Cooling air for a generator's alternator passes from a fixed rear wall to a machine that sways by a few millimetres on rubber mounts, and a flexible duct has to join the two without drawing in hot air from the exhaust bay around it. Both spigots lie on one axis that rises 18 degrees toward the wall: from the tip of the alternator's spigot as datum, the wall's spigot begins 107 mm further on. Each is 104 mm across at its tip, widens to 104.5 within 14 mm and has at least 16 mm of free length; the air is outdoor air, damp and under slight suction, and 20,000 ducts are needed a year.

The duct must give in every direction, yet not collapse under suction. A moulded EPDM bellows does both, and EPDM stands damp, weather and the warm bay.

- **Cuffs:** 14 long and 103.9 in bore, they stretch slightly on to the spigots and leave room for a 9 mm hose clamp. They end within the 16 that is free.
- **Folds:** six over the 107 between the spigots, so a sway of 5 is less than 1 a fold. The rings that they form also stiffen the 2 mm wall against suction.
- **Bore:** with its rounded folds the narrowest place between the cuffs is about 110, wider than the spigots, so the folds don't throttle the air.
- **Moulding:** the rubber is pressed round a solid core. To come off, a cuff of 104 must pass the core's 131 mm rings, a stretch of 26 %, which EPDM takes easily.

The part in CadQuery (millimetres):

```python
"""Air bellows. z runs along the duct toward the wall, from the alternator's shaft; the tip of the alternator's spigot lies at z = 168."""

from math import sin, tan
import cadquery as cq

BEND_R = 2
GRIP = 0.08  # by which hoses and foam are drawn into what they grip
DUCT_D = 104
DUCT_SPAN = (154, 289)
CUFF = 14
FOLDS = 6
FOLD_DEPTH = 15
Z = cq.Vector(0, 0, 1)


def outline(plane, corners, radii):
    """A closed wire through the corners, each rounded by its radius; the first is sharp."""
    sketch = cq.Workplane(plane).moveTo(corners[0].x, corners[0].y)
    for i in range(1, len(corners)):
        c, r = corners[i], radii[i]
        if not r:
            sketch = sketch.lineTo(c.x, c.y)
            continue
        u = (corners[i - 1] - c).normalized()
        v = (corners[(i + 1) % len(corners)] - c).normalized()
        half = u.getAngle(v) / 2
        start, end = c + u * (r / tan(half)), c + v * (r / tan(half))
        middle = c + (u + v).normalized() * (r / sin(half) - r)
        sketch = sketch.lineTo(start.x, start.y).threePointArc((middle.x, middle.y), (end.x, end.y))
    return sketch.close()


def bent(plane, points, t, r=BEND_R):
    """The section of a bent sheet: one face follows the points, the metal lies t to their left, bends have r inside."""
    near = [cq.Vector(*p) for p in points]
    normals = [Z.cross(b - a).normalized() for a, b in zip(near, near[1:])]
    normals = [normals[0], *normals, normals[-1]]
    far = [c + (m + n) * (t / (1 + m.dot(n))) for c, m, n in zip(near, normals, normals[1:])]
    near_r, far_r = [0] * len(near), [0] * len(near)
    for i in range(1, len(near) - 1):
        outside = normals[i].cross(normals[i + 1]).z > 0
        near_r[i], far_r[i] = (r + t, r) if outside else (r, r + t)
    return outline(plane, near + far[::-1], near_r + far_r[::-1])


def bellows_line():
    """The inner face of the bellows, as (z, radius)."""
    (start, end), r = DUCT_SPAN, (DUCT_D - GRIP) / 2
    step = (end - start - 2 * CUFF) / FOLDS / 2
    return [(start, r), *[(start + CUFF + i * step, r + FOLD_DEPTH * (i % 2)) for i in range(2 * FOLDS + 1)], (end, r)]


# local x runs along the axis of the duct, local y is the radius
section = cq.Plane(origin=(0, 0, 0), xDir=(0, 0, 1), normal=(0, 1, 0))
bellows = bent(section, bellows_line(), 2, 1.5).revolve(360, (0, 0), (1, 0))

result = bellows
```
